At the foot of each drone leg a fitting joins the leg to the middle of its skid. Two per aircraft, 2,000 a year.

Both are carbon tubes, 16 mm outside and 14 mm inside. The skid tube is one piece and lies level, 15 mm above the ground to its axis; the leg meets it square, but leans 27° from upright. Take the crossing of the two axes as datum.

The worst load is a landing: 370 N straight up at the skid's axis, which is 330 N along the leg and 168 N across it. The joint must not come apart with age, and nothing of it may touch the ground. It gets wet, knocked and muddy.

Two tubes that meet square, 2,000 times a year: a moulding in PA6-GF30 does it in one piece and takes knocks. The mould parts in the plane of both tubes, and three slides core the mouths.

The skid runs right through a barrel 52 mm long and 20.4 mm across, which stays almost 5 mm off the ground. The leg stands 26 mm deep in a neck 19 mm across. Its bore ends 10 mm from the skid's axis, so about 2 mm of plastic lies between the tubes. A 3 mm fillet joins neck and barrel.

The slides need draft, so the bores start at 16.1 mm and open by about half a millimetre toward the mouths; adhesive fills the gap. Along the leg it carries 330 N over 1,300 mm², 0.25 MPa. In case it lets go, a cross hole is reamed through the neck 24 mm from the skid's axis for a pressed 3 mm pin, which also passes a 3.03 mm hole drilled across the leg before bonding. The skid is locked the same way: with its adhesive gone and no pin it could slide 95 mm either way, and only the rubber caps pushed onto its ends would keep it in the barrel. So a second 2.98 mm hole runs through the barrel 15 mm from the leg's axis and square to both tubes, for a 3 x 20 mm pin. The skid tube's designer is asked for a 3.03 mm hole to match, drilled across the tube 15 mm from its middle before bonding. At the neck's foot the landing makes about 10 MPa.

The part in CadQuery (millimetres):

```python
"""Skid tee. Origin where the tubes' axes cross; z runs up the leg, 27 degrees from upright, and y along the skid."""

import math
import cadquery as cq

TIGHT = 0.02
LEG_D = 16
TEE_D, TEE_L, TEE_NECK, TEE_FLOOR = 19.6, 52, 36, 10
TEE_PIN_AT = 24      # locks the leg; from the skid's axis
SKID_PIN_AT = 15     # locks the skid; from the leg's axis
KEY_D = 3


def tan(degrees):
    return math.tan(math.radians(degrees))


def turned(profile, plane="XZ"):
    """A round solid from (radius, place along the axis) points."""
    return cq.Workplane(plane).polyline(profile).close().revolve(360, (0, 0, 0), (0, 1, 0))


def tee_pin_holes(d):
    return (
        cq.Workplane("YZ")
        .pushPoints([(0, TEE_PIN_AT), (SKID_PIN_AT, 0)])
        .circle(d / 2)
        .extrude(TEE_D, both=True)
    )


def tee_bores():
    """The three side cores: for the leg, and for each half of the skid."""
    r, flare = LEG_D / 2 + 0.05, tan(0.55)
    leg_end = r + (TEE_NECK - TEE_FLOOR) * flare
    skid_end = r + TEE_L / 2 * flare
    leg = turned([(0, TEE_FLOOR), (r, TEE_FLOOR), (leg_end, TEE_NECK), (0, TEE_NECK)])
    skid = turned([(0, -TEE_L / 2), (skid_end, -TEE_L / 2), (r, 0), (skid_end, TEE_L / 2), (0, TEE_L / 2)], "XY")
    return leg, skid


def tee_moulding():
    r = (TEE_D - 0.6) / 2
    neck = turned([(0, 0), (r + TEE_NECK * tan(0.3), 0), (r, TEE_NECK), (0, TEE_NECK)])
    leg, skid = tee_bores()
    return (
        cq.Workplane("XZ")
        .cylinder(TEE_L, TEE_D / 2 + 0.4)
        .union(neck)
        .edges("%BSPLINE")
        .fillet(3)
        .cut(leg)
        .cut(skid)
    )


result = tee_moulding().cut(tee_pin_holes(KEY_D - TIGHT))
```
